Kit buyers want to count how far each track has run, using a fork-shaped light barrier with a 5 mm gap that they add themselves. Give them something on the motor's shaft for it to read.

The free inner end of the shaft is 5.4 mm across with two flats 3.7 mm apart, 8 mm long. Measured from that end, the gearbox face is 9 mm away. The matching shaft of the other motor ends 17 mm off in the opposite direction. Around the shaft, the underside of the deck is 19.5 mm from the axis and the tips of the motor's screws are 20.6 mm from it.

One turn lays 152 mm of track, and the count must be 10 mm or finer. Top speed is 200 rpm, with no load beyond the part's own weight. It should push on by hand and stay put in a dusty room. Quantity: 8,000 a year.

A step of 10 mm out of 152 needs at least 16 marks. Twenty slots give 7.6 mm a step, with some margin.

The disc is moulded in black ABS, which blocks the light and makes all the slots at once. It is 24 mm across, well inside the 19.5 mm radius to the deck, and 3 mm thick, which leaves 1 mm on each side in the barrier's gap. The slots are 3.8 x 1.1 mm, centred at 8.7 mm radius, so at least 1.0 mm of plastic stands between them at their inner ends.

A hub 8.6 mm across and 1.5 mm high lengthens the bore to 4.5 mm, and the ribs in it grip the shaft over 3.4 mm. The bore is 0.1 mm wider than the shaft. Two ribs on each flat narrow it to 3.5 mm against the 3.7 mm flats, so they crush as the disc is pushed on and hold it without a screw. A chamfer at the hub's end leads the shaft in.

CAD program (build123d, mm):

```python
"""Encoder disc: z = 0 is its plain face, 0.4 mm in from the shaft's free end; z and the hub point to the gearbox."""

from math import radians, tan
from build123d import *

UP = (Align.CENTER, Align.CENTER, Align.MIN)
DRAFT = 1.0
SLOPE = tan(radians(DRAFT))
ROOT_R = 0.5
CHAMFER = 0.4
CRUSH, CRUSH_RIB_R, CRUSH_PLAY = 0.2, 0.5, 0.1  # a moulded seat is wide by the play and grips with ribs that are tight by the crush
SHAFT_D = 5.4
SHAFT_FLATS = 3.7
DISC_D, DISC_T, DISC_HUB_D, DISC_HUB_H = 24.0, 3.0, 8.6, 1.5
DISC_SLOTS, DISC_SLOT_R, DISC_SLOT = 20, 8.7, (3.8, 1.1)


def flatted(d, across, plane=Plane.XY):
    """A circle with two flats, which face the plane's y."""
    with BuildSketch(plane) as section:
        Circle(d / 2)
        Rectangle(2 * d, across, mode=Mode.INTERSECT)
    return section.sketch


def crush_rib(length):
    """A round rib with a lead-in at its upper end."""
    with BuildPart() as rib:
        Cylinder(CRUSH_RIB_R, length, align=UP)
        chamfer(rib.edges().sort_by(Axis.Z)[-1], CHAMFER)
    return rib.part


with BuildPart() as disc:
    with BuildSketch():
        Circle(DISC_D / 2)
        with PolarLocations(DISC_SLOT_R, DISC_SLOTS):
            Rectangle(*DISC_SLOT, mode=Mode.SUBTRACT)
    extrude(amount=DISC_T)
    with Locations((0, 0, DISC_T)):
        Cone(DISC_HUB_D / 2, DISC_HUB_D / 2 - DISC_HUB_H * SLOPE, DISC_HUB_H, align=UP)
    fillet(disc.edges().filter_by(GeomType.CIRCLE).group_by(Axis.Z)[1].sort_by(SortBy.RADIUS)[0], ROOT_R)
    # The bore takes the TT shaft, 5.4 with flats of 3.7; two ribs grip each flat
    extrude(flatted(SHAFT_D + CRUSH_PLAY, SHAFT_FLATS + CRUSH_PLAY), DISC_T + DISC_HUB_H, mode=Mode.SUBTRACT)
    chamfer(disc.faces().sort_by(Axis.Z)[-1].inner_wires()[0].edges(), CHAMFER)
    with GridLocations(SHAFT_FLATS / 2, SHAFT_FLATS - CRUSH + 2 * CRUSH_RIB_R, 2, 2):
        add(crush_rib(DISC_T + DISC_HUB_H - 2 * CHAMFER))

result = disc.part
```
